Each end of a robot's two levelling rods hangs on a pin held from one side only, with up to 12 kN across it at 35 mm from the lever's face; four pins a robot make 1,600 a year. The lever has a seat Ø76 and 10 mm deep, with a 17.5 mm hole through its middle and an 8 mm dowel standing 8 mm out of its floor at 30 mm from the axis. Outward from the lever's face, the rod's eye begins at 3 mm, a seal for a 42 mm shaft runs from 5 to 12 mm, two tapered bearings of 35 mm bore lie from 17 to 53 mm, the first touched only inside Ø41 over its last 4 mm, a spacer fills 53 to 58 mm, an M35×1.5 locknut sits from 58 to 66 mm, and a cover closes the eye at 69 mm.

A pin held at one end needs a broad root. This one, turned from 42CrMo4, has a Ø76 foot that stands on the floor of the lever's seat. An M16 thread in the foot, 25 mm deep, lets a screw from behind pull it down hard. An 8 mm hole takes the dowel, which stops the pin turning in its seat. On the bench, the same hole holds the pin while its nut goes on.

The foot rises 2 mm above the lever's face and leaves 1 mm to the moving eye. Next comes a Ø42 land for the seal, then a Ø41 nose that bears on the first bearing clear of its cage. The bearings sit on Ø35, and the M35×1.5 thread ends at 67 mm, 2 mm inside the cover.

Where the land meets the foot, the moment is 12 kN × 33 mm = 396 N·m. With the threaded hole taken off, that gives about 56 MPa. The corner there is drawn sharp, which can treble the stress to some 170 MPa, and the load reverses at every cycle. Quenched and tempered 42CrMo4, turned to this size, bears about 280 MPa of that, so the pin holds.

The part in CadQuery (millimetres):

```python
"""Rod pin."""

import math
import cadquery as cq

LEAD = 0.8
CUP_GRIP = 0.04  # off the seat of each bearing cup, about P7
PITCH = {3: 0.5, 4: 0.7, 5: 0.8, 6: 1, 8: 1.25, 10: 1.5, 12: 1.75, 16: 2, 20: 2.5, 24: 3}
TAP_DRILL = {3: 2.5, 4: 3.3, 5: 4.2, 6: 5, 8: 6.8, 10: 8.5, 12: 10.2, 16: 14, 20: 17.5, 24: 21}
EYE_W = 66
EYE_GAP = 3
EYE_SEAT = ((62 - CUP_GRIP, 52), (55, 64), (46, EYE_W))
PIN_FOOT_D = 76
PIN_FOOT_H = 10
PIN_DOWEL = (30, 0, -PIN_FOOT_H)
PIN_DOWEL_D = 8
NOSES = {"Rod": (41, 4), "Fork": (57, 4), "Wrist": (67, 4), "Elbow": (89, 6)}


def turned(*corners):
    return cq.Workplane("XZ").polyline(corners).close().revolve(360, (0, 0, 0), (0, 1, 0))


def tapped(size, depth):
    """A blind tapped hole under a place; the drill runs three pitches further."""
    r, floor = TAP_DRILL[size] / 2, depth + 3 * PITCH[size]
    return turned((0, 0), (size / 2, 0), (size / 2, -depth), (r, -depth), (r, -floor), (0, -floor - r * math.tan(math.radians(20))))


def nose(size, r, z, way=1):
    """Corners, z rising, from a seal's land of radius r down a lead-in of 30 degrees to the face at z that bears on a cone's small end."""
    d, long = NOSES[size]
    return [(r, round(z - way * (long + (r - d / 2) / math.tan(math.radians(30))), 1)), (d / 2, z - way * long), (d / 2, z)][::way]


ROD_CONE = EYE_GAP + EYE_W - EYE_SEAT[0][1]
ROD_PIN = [(PIN_FOOT_D / 2 - LEAD, -PIN_FOOT_H), (PIN_FOOT_D / 2 - 0.02, LEAD - PIN_FOOT_H), (PIN_FOOT_D / 2 - 0.02, 2), (21, 2), *nose("Rod", 21, ROD_CONE), (17.5, ROD_CONE), (17.5, 66), (16.5, 67)]
ROD_PIN_THREAD = 25

thread = tapped(16, ROD_PIN_THREAD).rotate((0, 0, 0), (1, 0, 0), 180).translate((0, 0, -PIN_FOOT_H))
dowel = cq.Workplane("XY", origin=PIN_DOWEL).circle(PIN_DOWEL_D / 2).extrude(13)

result = (
    turned(*ROD_PIN, (0, ROD_PIN[-1][1]), (0, ROD_PIN[0][1]))
    .cut(thread)
    .cut(dowel)  # it also holds the pin on the bench while its nut goes on
)
```
